Water has to be drawn through a pool robot's filter and thrown upward out of its roof: 15 m³/h when the filter is loaded. Please design the propeller, 20,000 a year.

The motor stands below, turns anticlockwise seen from above at 2,800 rpm and is rated at 0.22 N m. Its shaft is the datum. It ends in 18 mm of 7 mm diameter with one flat, 2.7 mm from the axis. Below that a cone widens it to 8 mm. An M4 screw with a 12 mm washer closes the top.

The duct round it starts level with the foot of the 7 mm end. It is 79.2 mm in diameter there and narrows to 78.6 mm over 24 mm. A fixed grille begins 30.5 mm above the same level. Sand and leaf fibres get through now and then. Chlorinated water, 5 to 35 °C.

With a 32 mm pitch, 2,800 rpm and the area between hub and tip, the blades would move 23.5 m³/h without slip. That leaves about a third for slip at 15 m³/h. A steeper pitch would ask more of a motor that has only 0.22 N m; torque and flow are still to be measured.

The diameter is 76 mm, which leaves about 1.5 mm to the duct for sand to pass.

It is moulded in PP-GF30, stiff and safe in chlorine. Three blades span 96° each, 288° together. They don't overlap seen from above, so two mould halves part along the blades and no slides are needed. Measured along the shaft, the blades are 2.7 mm thick in the middle and thin to 1 mm at both edges, to cut drag.

The hub is 14.2 mm across and 18 mm long, as long as the shaft's end. Its D-shaped hole takes the torque on the flat, with 0.06 mm of play at the middle, and opens slightly toward both ends for draft.

CAD program (CadQuery, mm):

```python
"""Propeller. z points up the shaft, and the foot of the shaft's 7 mm end is at z = 214."""

import math
import cadquery as cq

DRAFT = 0.6
SHUT_OFF = 5
END_D = 7
END_FLAT = 2.7
PROP_R, PROP_LOW, PROP_TOP, PROP_PITCH, BLADES, BLADE_ARC, BLADE_T, BLADE_EDGE, HUB_R = 38, 214, 232, 32, 3, 96, 2.7, 1, 7.1
PROP_MID = (PROP_LOW + PROP_TOP) / 2
PROP_H = PROP_TOP - PROP_LOW


def lean(length, angle=DRAFT):
    return length * math.tan(math.radians(angle))


def polar(r, angle):
    return r * math.cos(math.radians(angle)), r * math.sin(math.radians(angle))


def d_hole(play):
    """A hole for the flatted end of the pump's shaft, that widens by its draft from the middle to both ends."""
    r, flat, widening = (END_D + play) / 2, END_FLAT + play / 2, lean(PROP_H / 2)
    bore = (
        cq.Workplane("XZ")
        .polyline([(0, PROP_LOW), (r + widening, PROP_LOW), (r, PROP_MID), (r + widening, PROP_TOP), (0, PROP_TOP)])
        .close()
        .revolve(360, (0, 0, 0), (0, 1, 0))
    )
    key = (
        cq.Workplane("XZ")
        .polyline([(flat + widening, PROP_LOW), (END_D, PROP_LOW), (END_D, PROP_TOP), (flat + widening, PROP_TOP), (flat, PROP_MID)])
        .close()
        .extrude(END_D, both=True)
    )
    return bore.cut(key)


def blade(above, below, arc=BLADE_ARC, tip=PROP_R):
    """What lies above and below a helicoid of the propeller's pitch, thinning toward both edges; its leading edge is the low one."""
    sections = []
    for k in range(7):
        angle = (k / 6 - 0.5) * arc
        z = PROP_MID - angle * PROP_PITCH / 360
        lens = 1 - (1 - BLADE_EDGE / BLADE_T) * (2 * angle / arc) ** 2
        foot, top = z - below * lens if below < PROP_PITCH / 2 else PROP_LOW - 1, z + above * lens
        corners = [(*polar(r, angle), h) for r, h in ((HUB_R - 2, foot), (tip, foot), (tip, top), (HUB_R - 2, top))]
        sections.append(cq.Wire.makePolygon([cq.Vector(*p) for p in corners], close=True))
    return cq.Workplane(obj=cq.Solid.makeLoft(sections))


def under_blade(tip, past=0.2):
    """What lies below a blade, to just past its ends. Both ends lean, and the mould shuts on them."""
    room = blade(0, PROP_PITCH, BLADE_ARC + 30, tip)
    for side in (1, -1):
        z = PROP_MID - side * BLADE_ARC / 2 * PROP_PITCH / 360
        end = cq.Plane(origin=(0, side * past, z), xDir=(1, 0, 0), normal=(0, side, lean(1, SHUT_OFF)))
        beyond = cq.Workplane(end).rect(200, 200).extrude(200)
        room = room.cut(beyond.rotate((0, 0, 0), (0, 0, 1), side * BLADE_ARC / 2))
    return room


def make_propeller():
    propeller = cq.Workplane(
        obj=cq.Solid.makeCone(HUB_R, HUB_R - lean(PROP_H), PROP_H, cq.Vector(0, 0, PROP_LOW), cq.Vector(0, 0, 1))
    )
    # under a blade the hub's draft runs the other way
    under_r = HUB_R + 0.4
    under_hub = cq.Workplane(
        obj=cq.Solid.makeCone(under_r, under_r - lean(PROP_H, 1), PROP_H, cq.Vector(0, 0, PROP_TOP), cq.Vector(0, 0, -1))
    )
    for part in (blade(BLADE_T / 2, BLADE_T / 2), under_blade(PROP_R).intersect(under_hub)):
        for k in range(BLADES):
            propeller = propeller.union(part.rotate((0, 0, 0), (0, 0, 1), k * 360 / BLADES))
    return propeller.cut(d_hole(0.06))


result = make_propeller()
```
